A router's spindle rides on a slide plate, 210 mm wide and 365 mm high, and needs a cover round its front and sides, 150 a year. Heights count from the plate's lower edge, depths from its front face. M5 threads lie in the plate's sides, 20 mm back, at heights of 37 and 325 mm. The 80 mm spindle stands 67 mm ahead; its clamp is 124 mm wide and reaches 119 mm ahead. The collet nut starts 124 mm below the edge and must be free for spanners. A flat lid with its top at 367 mm closes the cover and carries a cable chain of about 1 kg. Bellows pass 48 mm back and the lip of their tray 45 mm, and at the top of the stroke a housing comes down to 370 mm. At the bottom of the stroke, at either end of the cross travel, the plate's side stands over a hood that slopes up to the rear; 33 mm back, the hood is 18 mm below the plate's lower edge. Everything moves 205 mm up and down in wood dust.

One sheet of 1.5 mm DC01, bent six times, gives seven facets that stiffen each other and carry the chain's weight without a frame. It is laser cut, bent, welded to its lid and powder coated.

The two rear facets lie along the slide plate's sides with 0.3 mm of play and take two screws each. They end 33 mm back, 15 mm short of the bellows and 12 mm short of the tray's lip. Ahead of the plate the cover widens to 252 mm and closes to a front 162 mm wide. The front's inner face clears the clamp by 13.5 mm.

At the sides the sheet stops level with the plate's lower edge, which keeps it 18 mm above the hoods. The front three facets run on down to a chin, 53 mm below it. That covers part of the spindle's body and still leaves 71 mm above the collet nut, so both spanners have room.

The part in FreeCAD (millimetres):

```python
"""Shroud. Seven facets; the front three run down into a chin."""

import math

import FreeCAD as App
import Part
from FreeCAD import Vector

SHEET = 1.5
CLEAR = {3: 3.4, 4: 4.5, 5: 5.5, 6: 6.6, 8: 9, 10: 11}
COVER_PLAY = 0.3  # on each side, between the welded housing or shroud and the plates that it goes over
SLIDE = (210, 40, 365)
SHROUD_X = SLIDE[0] / 2 + COVER_PLAY + SHEET
SHROUD_PLAN = [(81, -134), (126, -80), (SHROUD_X, -5), (SHROUD_X, 33)]
SHROUD_H, SHROUD_KNEE, SHROUD_CHIN, SHROUD_SCREWS = 367, -38, (63, -53), [(20, 37), (20, 325)]


def prism(points, start, end):
    """An outline of (x, z) points extruded along y."""
    corners = [Vector(x, start, z) for x, z in points]
    return Part.Face(Part.makePolygon(corners + corners[:1])).extrude(Vector(0, end - start, 0))


def inset(corners, gap):
    """The corners of an open line whose sides are moved to their left by the gap."""
    ways = [(b - a).normalize() for a, b in zip(corners, corners[1:])]
    moved = [corners[0] + Vector(-ways[0].y, ways[0].x, 0) * gap]
    for corner, before, after in zip(corners[1:], ways, ways[1:]):
        moved.append(corner + (after - before) * (gap / before.cross(after).z))
    moved.append(corners[-1] + Vector(-ways[-1].y, ways[-1].x, 0) * gap)
    return moved


def rounded(corners, radii):
    """The edges of an open line with its inner corners rounded."""
    edges, start = [], corners[0]
    for a, b, c, r in zip(corners, corners[1:], corners[2:], radii):
        back, ahead = (a - b).normalize(), (c - b).normalize()
        half = back.getAngle(ahead) / 2
        reach = r / math.tan(half)
        middle = b + (back + ahead).normalize() * (r / math.sin(half) - r)
        edges.append(Part.LineSegment(start, b + back * reach).toShape())
        edges.append(Part.Arc(b + back * reach, middle, b + ahead * reach).toShape())
        start = b + ahead * reach
    edges.append(Part.LineSegment(start, corners[-1]).toShape())
    return edges


def bent(path, t, start, end):
    """Sheet bent along a section, upright. The metal lies left of the path; inside radii are t."""
    path = [Vector(x, y, start) for x, y in path]
    lefts = [(b - a).cross(c - b).z > 0 for a, b, c in zip(path, path[1:], path[2:])]
    other = inset(path, t)
    edges = rounded(path, [2 * t if left else t for left in lefts])
    edges.append(Part.LineSegment(path[-1], other[-1]).toShape())
    edges += rounded(other[::-1], [t if left else 2 * t for left in reversed(lefts)])
    edges.append(Part.LineSegment(other[0], path[0]).toShape())
    return Part.Face(Part.Wire(edges)).extrude(Vector(0, 0, end - start))


SHROUD_PATH = [(-x, y) for x, y in reversed(SHROUD_PLAN)] + SHROUD_PLAN

front, flank = [Vector(x, y, 0) for x, y in SHROUD_PLAN[:2]]
facet, chin = (flank - front).Length, SHROUD_CHIN[1]

side = Part.makeBox(flank.x + 5 - (front.x + 10), 40 - flank.y, -chin, Vector(front.x + 10, flank.y, chin))
slope = prism(
    [(-4, chin), (facet + 4, chin), (facet + 4, 0), (facet - 4, 0), (4, SHROUD_KNEE), (-4, SHROUD_KNEE)], -5, 5
)
turn = math.degrees(math.atan2(flank.y - front.y, flank.x - front.x))
slope.Placement = App.Placement(front, App.Rotation(Vector(0, 0, 1), turn))
corner = prism(
    [SHROUD_CHIN, (front.x, chin), (front.x, SHROUD_KNEE), (front.x - 7, SHROUD_KNEE)], front.y, front.y + 3
)
waste = side.multiFuse([slope, corner])

part = bent(SHROUD_PATH, SHEET, chin, SHROUD_H - SHEET)
part = part.cut(waste).cut(waste.mirror(Vector(0, 0, 0), Vector(1, 0, 0)))
for y, z in SHROUD_SCREWS:
    part = part.cut(Part.makeCylinder(CLEAR[5] / 2, 2 * SHROUD_X, Vector(SHROUD_X, y, z), Vector(-1, 0, 0)))

result = part.removeSplitter()
Part.show(result)
```
